Each pump's cast oil separator has two openings left by its sand core, and each must be closed against hot oil and gas at 0.5 bar, yet open again with a key: 2,400 closures a year. Depths count from the sealing face, which lies in a recess 64 mm wide that nothing may stand out of. The cast wall round it slopes by 2°, so the recess is 4 mm deep near its middle but only 2.8 mm at one side. Inward of that face, a step 60.75 mm wide and 1.95 mm deep takes a 54 × 2.5 mm O-ring, and an M54 × 2 thread runs from 5.5 to 19 mm depth.

The pressure pushes with only 0.05 × 2,900 mm² = 145 N, so the plug can be a thin cup instead of a solid disc. At 2,400 a year a pressure die pays, and A380 fills it well; only the thread and the O-ring's face are turned.

The rim is 63 mm across and 2.5 mm thick. It bears on the sealing face and covers the O-ring, squeezing it by 22%. A 3 mm rim would stand 0.2 mm out of the recess at the shallow side; this one stays 0.3 mm inside. The shank is 18 mm long with a 3 mm floor and a wall of 3.4 mm or more before threading. Its thread starts 5 mm below the rim, just before the hole's own begins, and a 1.2 mm chamfer leads it in.

Two lugs 8 mm wide stand inside the cup for the key. They end 3.5 mm below the rim's outer face, so they don't project.

The model, in FreeCAD:

```python
"""Core plug. Its thread and the face for the O-ring are turned."""

import FreeCAD as App
import Part
from FreeCAD import Vector
from math import radians, tan

M54 = (54, 2)
DIE_DRAFT = 2
LEAD_IN = 1.2
PLUG_D = 63
PLUG_RIM = 2.5  # the recess is only 2.8 deep at one side
PLUG_L = 20.5
PLUG_CUP = 47


def turned(*outline):
    points = [Vector(x, 0, z) for x, z in outline]
    face = Part.Face(Part.makePolygon(points + points[:1]))
    return face.revolve(Vector(0, 0, 0), Vector(0, 0, 1), 360)


def cone(d, z0, z1, draft=DIE_DRAFT):
    """A drafted boss, d across at z0."""
    return turned((0, z0), (d / 2, z0), (d / 2 - abs(z1 - z0) * tan(radians(draft)), z1), (0, z1))


def rounded_rectangle(at, z, w, h, r):
    x, y = w / 2 - r, h / 2 - r
    corners = [(x, y), (-x, y), (-x, -y), (x, -y)]
    arcs = [
        Part.makeCircle(r, Vector(at[0] + cx, at[1] + cy, z), Vector(0, 0, 1), 90 * i, 90 * i + 90)
        for i, (cx, cy) in enumerate(corners)
    ]
    edges = []
    for arc, following in zip(arcs, arcs[1:] + arcs[:1]):
        edges += [arc, Part.makeLine(arc.Vertexes[-1].Point, following.Vertexes[0].Point)]
    return Part.Wire(edges)


def pad(z, at, w, h, r, length, draft=0):
    """A block with round corners that rises from z."""
    inset = length * tan(radians(draft))
    bottom = rounded_rectangle(at, z, w, h, r)
    top = rounded_rectangle(at, z + length, w - 2 * inset, h - 2 * inset, r - inset)
    return Part.makeLoft([bottom, top], True, True)


def core_plug_body(stock=0):
    """A cup with two lugs for the key; z = 0 is the underside of its rim."""
    floor, r = PLUG_RIM - PLUG_L + 3, PLUG_CUP / 2
    plug = cone(PLUG_D, PLUG_RIM, -stock, 0.5)
    plug = plug.fuse(cone(M54[0] + 4 * stock, 0, PLUG_RIM - PLUG_L, 3 * stock))
    plug = plug.cut(turned((0, floor), (r - 1, floor), (r, PLUG_RIM), (0, PLUG_RIM))).removeSplitter()
    plug = plug.makeFillet(4, [e for e in plug.Edges if isinstance(e.Curve, Part.Circle) and e.Curve.Radius < r + 1])
    bosses = [cone(24, floor - 1, floor + 1.5, 10)]
    for way in (1, -1):
        bosses.append(pad(floor - 1, (0, way * (r - 3)), 8, 10, 2.5, -floor, DIE_DRAFT))
    return plug.multiFuse(bosses).removeSplitter()


plug = core_plug_body()
end = [e for e in plug.Edges if e.CenterOfMass.z < PLUG_RIM - PLUG_L + 0.1]
plug = plug.makeChamfer(LEAD_IN, end)

result = plug
Part.show(result)
```
